Background: each port of a small gas drying cartridge is closed by a blanking plug, and later by a 6.35 mm tube with a pair of ferrules. One part has to press either of them home. The datum is the port's mouth.

What it must do:
- Run on the port's 7/16-20 UNF outside thread, which goes back from the mouth to a relief. A collar face stands 9.5 mm behind the mouth; stay at least 1.5 mm off it.
- Bear on the plug's head, 9.2 mm across, whose back face is 3.2 mm in front of the mouth. The plug's tail is 6.35 mm across and ends 5.4 mm in front. The ferrules are also 9.2 mm across.
- Be turned with a 1/2 in (12.7 mm) spanner to 15 N m, repeatedly, without seizing on the 316L port.
- Stand 210 °C.

We need 2,000 a year, and no dies can be bought.

A 12.7 mm hexagon over an 11.11 mm thread leaves 0.8 mm of wall at the flats, and that governs the material. With a nut factor of 0.2, 15 N m pulls 6.75 kN. Over the 42.7 mm² left beside the thread that is 158 MPa, too near the yield of annealed 316. I use strain-hardened 316 hexagon bar, which yields at about 515 MPa. The flats come with the bar, so nothing is milled.

At 12.7 mm long it ends flush with the plug's tail and stays about 2 mm off the collar. The thread has full form for 8.5 mm. Another 2 mm at 9.9 mm across gives the threading tool its run-out and clears the 9.2 mm head and ferrules. A 2.2 mm end wall takes the thrust, with a 6.6 mm hole for tail or tube.

Stainless on stainless galls, so the thread still has to be silver plated, which the program does not list. The hexagon's corners are chamfered at both ends.

The model, in OpenSCAD:

```openscad
// Nut. Its own open end is at z = 0, which is 7.3 mm behind the port's mouth when it is snug on the plug; z points out of the port.

$fn = 96;

EPS = 0.01;
EDGE = 0.2;
THREAD_D = 11.11;
NUT_AF = 12.7;  // 1/2 in spanner; slimmer than the usual 9/16 in nut, and therefore of strain-hardened bar
NUT_L = 12.7;
NUT_FACE_D = 13.2;
NUT_CHAMFER_ANGLE = 30;
NUT_WALL = 2.2;
NUT_HOLE = 6.6;
NUT_CORE = 9.9;  // minor diameter
NUT_THREAD_L = 8.5;  // of full form
NUT_CORNER_D = NUT_AF / cos(30);
NUT_TURNED_D = NUT_CORNER_D + 2 * EPS;  // just clear of the corners
NUT_CHAMFER_L = (NUT_TURNED_D - NUT_FACE_D) / 2 * tan(NUT_CHAMFER_ANGLE);
NUT_DEPTH = NUT_L - NUT_WALL;

// The solid turned from (diameter, z) points
module turned(points) {
    rotate_extrude()
        polygon([for (p = points) [p[0] / 2, p[1]]]);
}

difference() {
    intersection() {
        cylinder(d = NUT_CORNER_D, h = NUT_L, $fn = 6);
        // Chamfered corners
        turned([
            [0, 0], [NUT_FACE_D, 0], [NUT_TURNED_D, NUT_CHAMFER_L],
            [NUT_TURNED_D, NUT_L - NUT_CHAMFER_L], [NUT_FACE_D, NUT_L], [0, NUT_L]
        ]);
    }
    // Thread, room for the ferrules and tube hole, with chamfered rims
    turned([
        [0, -EPS],
        [THREAD_D + 2 * (EDGE + EPS), -EPS],
        [THREAD_D, EDGE],
        [THREAD_D, NUT_THREAD_L],
        [NUT_CORE, NUT_THREAD_L],
        [NUT_CORE, NUT_DEPTH],
        [NUT_HOLE, NUT_DEPTH],
        [NUT_HOLE, NUT_L - EDGE],
        [NUT_HOLE + 2 * (EDGE + EPS), NUT_L + EPS],
        [0, NUT_L + EPS]
    ]);
}
```
